We supply a sample vial with each probe sonicator, 1,500 a year. It stands loose on a flat iron base, which is the datum for heights.

Samples are 5 to 20 ml. They splash and foam while a vibrating probe works in them, so leave as much room again above the liquid. The probe is Ø3.2 for its lowest 48 mm, then Ø6.35 for 46, then Ø12.7. The tip should get within 5 mm of the floor with only the two thin lengths inside, and must not touch the wall. When the probe is fully raised, its tip is 128 mm above the base, and the vial has to slide out under it.

The neck takes 24-400 caps: thread Ø23.7, pitch 3.18, 10.2 from rim to shoulder. Users want to see the liquid. The vial is autoclaved at 121 °C and rinsed with ethanol.

Clear, autoclavable and inert to ethanol means borosilicate glass. The vial is formed from tube on a glass lathe and annealed, which needs no blow mould at this volume.

The tube is Ø28 with a 1.2 wall, so the bore is 25.6, or 5.1 cm². Then 5 ml stands about 10 mm deep, enough to cover the tip, and 20 ml about 39. Below the shoulder it holds some 40 ml, twice the largest sample.

At 95 tall it slides out under the raised tip with 33 to spare. Inside it is 93.8 deep, just less than the probe's two thin lengths, so the thick one stays out.

The neck's bore is 17.5, which leaves 5.6 round the 6.35 shaft. Its wall is 2 behind the thread, where caps are tightened. Rounded corners at floor and shoulder keep the wall even and avoid sharp places where heat would crack it.

The model, in OpenSCAD:

```openscad
// Vial. 40 ml, with a 24-400 screw neck.

$fn = 96;

VIAL_D = 28;
VIAL_H = 95;
VIAL_WALL = 1.2;

// 24-400 neck
NECK_THREAD = 23.7;
NECK_D = 21.5;
NECK_BORE = 17.5;
NECK_H = 10.2;
NECK_THREAD_L = 6.5;
SHOULDER_H = 6;
NECK_Z = VIAL_H - NECK_H;

// r, z, corner radius
VIAL_OUTER = [
    [0, 0, 0],
    [VIAL_D / 2, 0, 2.5],
    [VIAL_D / 2, NECK_Z - SHOULDER_H, 5],
    [NECK_D / 2, NECK_Z - 1.5, 2],
    [NECK_D / 2, VIAL_H - 1 - NECK_THREAD_L, 0],
    [NECK_THREAD / 2, VIAL_H - NECK_THREAD_L, 0],
    [NECK_THREAD / 2, VIAL_H - 1, 0],
    [NECK_D / 2, VIAL_H, 0],
    [0, VIAL_H, 0]
];
VIAL_INNER = [
    [0, VIAL_WALL, 0],
    [VIAL_D / 2 - VIAL_WALL, VIAL_WALL, 1.3],
    [VIAL_D / 2 - VIAL_WALL, NECK_Z - SHOULDER_H - 0.5, 4],
    [NECK_BORE / 2, NECK_Z - 1.5, 3],
    [NECK_BORE / 2, VIAL_H + 1, 0],
    [0, VIAL_H + 1, 0]
];

function xy(p) = [p[0], p[1]];
function unit(v) = v / norm(v);

// Points of the arc that rounds corner p, between its neighbours a and b
function corner(a, p, b, radius) =
    let (
        u = unit(a - p),
        v = unit(b - p),
        half = acos(u * v) / 2,
        centre = p + unit(u + v) * radius / sin(half),
        start = p + u * radius / tan(half) - centre,
        from = atan2(start[1], start[0]),
        turn = (u[0] * v[1] - u[1] * v[0] < 0 ? 1 : -1) * (180 - 2 * half),
        steps = ceil(abs(turn) * $fn / 360)
    )
    [for (i = [0 : steps])
        centre + radius * [cos(from + turn * i / steps), sin(from + turn * i / steps)]];

function rounded(profile) =
    let (n = len(profile))
    [for (i = [0 : n - 1])
        let (p = profile[i])
        each p[2] > 0
            ? corner(xy(profile[(i + n - 1) % n]), xy(p), xy(profile[(i + 1) % n]), p[2])
            : [xy(p)]];

module blown(profile) {
    rotate_extrude()
        polygon(rounded(profile));
}

difference() {
    blown(VIAL_OUTER);
    blown(VIAL_INNER);
}
```
